This plate is the floor of a robot's chassis, over dusty concrete; 100 a year. In mm from its centre, X forwards: bumper carriers enclose it at x ±790 and y ±570; it joins 4 thick girders at y ±462, 4 thick webs at x ±228, and 12 thick lugs at (-190, ±261), (-190, ±390), (±545, ±552) and (±772, 0 and ±400), while spring rods at (150, ±287.5 and ±357.5) each pull up with 454 N. Castors sweeping a radius of 102 go up through it at (±625, ±350), drive wheels of 200 diameter at x 0, y ±365 to ±418, must slide 38 outward and drop out, their 15 thick arms dip in at y ±322.5 back to x -205, a camera looks down over 110 x 90 at the centre, and M4 screws hold its bracket at (82, ±20) and an electronics plate at x 248 and 508, y ±100 and ±420. Above it, M5 screws with 8.5 heads hold two scanners from below, at (706, -450), (671.4, -510), (740.6, -510) and the same after half a turn; a driver must reach them through the plate.

The plate has to locate every upright and still let wheels, arms and camera through, so it is one flat sheet of 4 mm S235, laser cut, with all positions from one cut. Slots 0.2 mm larger than the uprights' tabs hold these in place for welding; 16 mm holes do the same for the feet of the spring rods.

Castor wells of 212 mm leave 4 mm round the 102 mm sweep. Each wheel well is 206 x 162 and runs from y = 295 to 457: the wheel's outer edge, moved 38 mm out, comes to 456. The arm's slot, 27 wide, leaves 6 mm on each side of the arm and runs into that well.

Six further windows take off about 11 kg. They keep clear of the M4 threads for the electronics plate. Three 14 mm holes near each of two opposite corners let a driver through from below.

CAD program (build123d, mm):

```python
"""Base plate."""

import math
from build123d import *

COVER_SCREW_X = 545
END_SCREW_Y = (-400, 0, 400)
PLATE = 4
BASE_X, BASE_Y, BASE_R = 790, 570, 10
WHEEL_WELL, WHEEL_WELL_Y = (206, 162), 376  # a wheel slides off its hub and drops through
ARM_WELL, ARM_WELL_X = (130, 27), -147  # the swing arm's eye hangs in this slot
CAMERA_WINDOW = 110, 90  # the floor camera sees 165 x 135 of floor
TAB_PLAY, GIRDER_TAB_X, WEB_TAB_Y, TAB, LUG_TAB, SPIGOT_D = 0.2, (-450, -150, 150, 450), (-320, 0, 320), 40, 16, 16  # tabs and spigots locate the pieces for welding
BASE_WINDOWS = {(220, 430): [(378, 0)], (170, 400): [(655, 0)], (240, 60): [(380, -515)]}  # size: places at the front end
GIRDER_Y = 460
GIRDER_MID = GIRDER_Y + PLATE / 2
WEB_X = 226
CASTOR_X, CASTOR_Y, CASTOR_WELL = 625, 350, 212
SKIRT_LUG_T = 12
SKIRT_LUG_IN = 18
SCANNER_AT = (706, -490)
SCANNER_PCD = 80
SCANNER_ACCESS = 14
CAMERA_SCREW = (40, 30)
CAMERA_FOOT = 82
SHELF_X = 378
SHELF_SCREWS = [(x, y) for x in (-130, 130) for y in (-420, -100, 100, 420)]
ARM_Y = 315
ARM_T = 15
ARM_MID = ARM_Y + ARM_T / 2
PIVOT_X = 190
PIVOT_LUG_T = 12
PIVOT_LUG_Y = (255, 384)
SPRING_X = 150
SPRING_SPREAD = 35
SPRING_SPOTS = [(SPRING_X, side * (ARM_MID + s * SPRING_SPREAD)) for side in (1, -1) for s in (-1, 1)]
BOTH = (-1, 1)
DOWN = (Align.CENTER, Align.CENTER, Align.MAX)


def drill(plane, spots, d, depth):
    """Holes that go from the plane into the piece."""
    with Locations(plane), Locations(*spots):
        Cylinder(d / 2, depth, align=DOWN, mode=Mode.SUBTRACT)


def window(plane, spots, size, r, depth):
    """Openings with round corners that go from the plane into the piece."""
    with BuildSketch(plane) as opening, Locations(*spots):
        RectangleRounded(*size[:2], r)
    extrude(opening.sketch, amount=depth, dir=-plane.z_dir, mode=Mode.SUBTRACT)


def ring_of(pcd, count, start=0):
    return [(pcd / 2 * math.cos(a), pcd / 2 * math.sin(a)) for a in (math.radians(start + 360 * k / count) for k in range(count))]


def grid(dx, dy):
    return [(x * dx / 2, y * dy / 2) for x in BOTH for y in BOTH]


def opposite(spots):
    """The spots, and the same after half a turn."""
    return [(s * x, s * y) for s in (1, -1) for x, y in spots]


def slots(plane, spots, size, depth):
    """Square-cornered slots for tabs of this size."""
    with Locations(plane), Locations(*spots):
        Box(size[0] + TAB_PLAY, size[1] + TAB_PLAY, depth, align=DOWN, mode=Mode.SUBTRACT)


SCANNER_HOLES = ring_of(SCANNER_PCD, 3, 90)

top = Plane.XY.offset(PLATE)
with BuildPart() as plate:
    with BuildSketch():
        RectangleRounded(2 * BASE_X, 2 * BASE_Y, BASE_R)
    extrude(amount=PLATE)
    drill(top, grid(2 * CASTOR_X, 2 * CASTOR_Y), CASTOR_WELL, PLATE)
    window(top, [(0, 0)], CAMERA_WINDOW, 10, PLATE)
    window(top, opposite([(0, WHEEL_WELL_Y)]), WHEEL_WELL, 10, PLATE)
    window(top, [(ARM_WELL_X, s * ARM_MID) for s in BOTH], ARM_WELL, 5, PLATE)
    for size, spots in BASE_WINDOWS.items():
        window(top, opposite(spots), size, 20, PLATE)
    slots(top, opposite([(x, GIRDER_MID) for x in GIRDER_TAB_X]), (TAB, PLATE), PLATE)
    slots(top, opposite([(WEB_X + PLATE / 2, y) for y in WEB_TAB_Y]), (PLATE, TAB), PLATE)
    slots(top, [(-PIVOT_X, s * (y + PIVOT_LUG_T / 2)) for y in PIVOT_LUG_Y for s in BOTH], (LUG_TAB, PIVOT_LUG_T), PLATE)
    slots(top, grid(2 * COVER_SCREW_X, 2 * (BASE_Y - SKIRT_LUG_IN)), (SKIRT_LUG_T, LUG_TAB), PLATE)
    slots(top, opposite([(BASE_X - SKIRT_LUG_IN, y) for y in END_SCREW_Y]), (LUG_TAB, SKIRT_LUG_T), PLATE)
    drill(top, SPRING_SPOTS, SPIGOT_D, PLATE)
    drill(top, opposite([(SCANNER_AT[0] + x, SCANNER_AT[1] + y) for x, y in SCANNER_HOLES]), SCANNER_ACCESS, PLATE)  # a driver reaches the scanners' screws
    drill(top, [(SHELF_X + x, y) for x, y in SHELF_SCREWS], 4, PLATE)
    drill(top, [(CAMERA_FOOT, s * CAMERA_SCREW[0] / 2) for s in BOTH], 4, PLATE)

result = plate.part
```
